Three of these gears carry the load in the fast stage of a planetary gearbox, so we need 6,000 a year.
- Each meshes with a sun of 24 teeth and a ring of 72, module 0.6, 20°, straight teeth. Its pin stands 14.4 mm from the main axis.
- Pin: 6 h5, hardened. Between pin and gear runs a needle cage 8 mm long, whose 1.5 mm needles roll directly on both.
- The carrier's window is 9.2 mm long and also holds a 12 mm washer, 0.5 mm thick, on each side.
- Tooth force: 148 N in each mesh at rated torque, twice that at peak. The gear turns at 2,250 rpm on its pin, at most 3,000.
- The centre distance can be off by 0.051 mm, which already counts 0.015 mm for the teeth's distortion in hardening, and the mesh must not jam. Flanks will not be ground.

It runs in grease.

Needles roll straight on the bore, so the gear needs a hard surface on a tough core: 16MnCr5, hobbed and case-hardened. Ring and sun fix 24 teeth, as 24 + 2 x 24 = 72, with a tip diameter of 15.6 mm.

The width is 8 mm, equal to the needle cage. With two washers it leaves 0.2 mm of end play in the window.

The bore is 9.005 to 9.014 mm. On an h5 pin the needles then have 0.005 to 0.025 mm of play, as they may be up to 0.003 mm under size. It is ground after hardening, as are the end faces. Between bore and tooth roots 1.9 mm of steel remains, about three modules, so the rim is stiff enough for the needles.

Hardening distorts the unground flanks a little. Each tooth is cut 0.02 mm thin. With the same on its partner, a mesh has 0.04 mm of play, which absorbs 0.04 / (2 tan 20°) = 0.055 mm of centre error.

The part in build123d (millimetres):

```python
"""First planet."""

import math
from build123d import *

EDGE = 0.3  # broken edge


def polar(radius, angle):
    return radius * math.cos(math.radians(angle)), radius * math.sin(math.radians(angle))


MODULE, PRESSURE_ANGLE = 0.6, 20
SUN_TEETH = 24
PLANET_TEETH = 24
BACKLASH = 0.02
GEAR_D = MODULE * (SUN_TEETH + 2)
FIRST_W = 8
PIN_D = 6
NEEDLE_D = 1.5
NEEDLE_PLAY = 0.01
PLANET_BORE = PIN_D + 2 * NEEDLE_D + NEEDLE_PLAY


def chamfered(points):
    """A turned section with its chamfers drawn in."""
    out = []
    for k, (d, z, *edge) in enumerate(points):
        if not edge:
            out.append((d, z))
            continue
        for other in (points[k - 1], points[(k + 1) % len(points)]):
            far = math.hypot((other[0] - d) / 2, other[1] - z)
            out.append((d + (other[0] - d) * edge[0] / far, z + (other[1] - z) * edge[0] / far))
    return out


def turned(outside, bore=None):
    """Half section between an outside and a bore, to revolve about z."""
    bore = bore or [(0, outside[0][1]), (0, outside[-1][1])]
    with BuildSketch(Plane.XZ) as section:
        with BuildLine():
            Polyline(*[(d / 2, z) for d, z in chamfered([*outside, *reversed(bore)])], close=True)
        make_face()
    return section.sketch


def flanks(teeth, radii, thicker):
    """Involute points of each tooth, as (rising flank, falling flank); the first tooth lies on +x."""
    pitch, pressure = MODULE * teeth / 2, math.radians(PRESSURE_ANGLE)
    half = []
    for r in radii:
        roll = math.acos(min(pitch * math.cos(pressure) / r, 1))
        half.append(math.degrees((math.pi * MODULE / 2 + thicker) / (2 * pitch) + math.tan(pressure) - pressure - math.tan(roll) + roll))
    return [([polar(r, k * 360 / teeth - a) for r, a in zip(radii, half)], [polar(r, k * 360 / teeth + a) for r, a in zip(radii, half)][::-1]) for k in range(teeth)]


def gear_outline(teeth):
    pitch = MODULE * teeth / 2
    points = flanks(teeth, [pitch - 1.25 * MODULE, pitch - 0.6 * MODULE, pitch + 0.1 * MODULE, pitch + MODULE], -BACKLASH)
    with BuildSketch() as outline:
        with BuildLine():
            for (up, down), (after, _) in zip(points, points[1:] + points[:1]):
                Line(up[0], up[1])
                ThreePointArc(up[1:])
                Line(up[-1], down[0])
                ThreePointArc(down[:-1])
                Polyline(down[-2], down[-1], after[0])
        make_face()
    return outline.sketch


width = FIRST_W

with BuildPart() as gear:
    extrude(gear_outline(PLANET_TEETH), amount=width)
    revolve(turned([(2 * GEAR_D, 0), (2 * GEAR_D, width)], [(PLANET_BORE, 0, EDGE), (PLANET_BORE, width, EDGE)]), Axis.Z, mode=Mode.INTERSECT)

result = gear.part
```
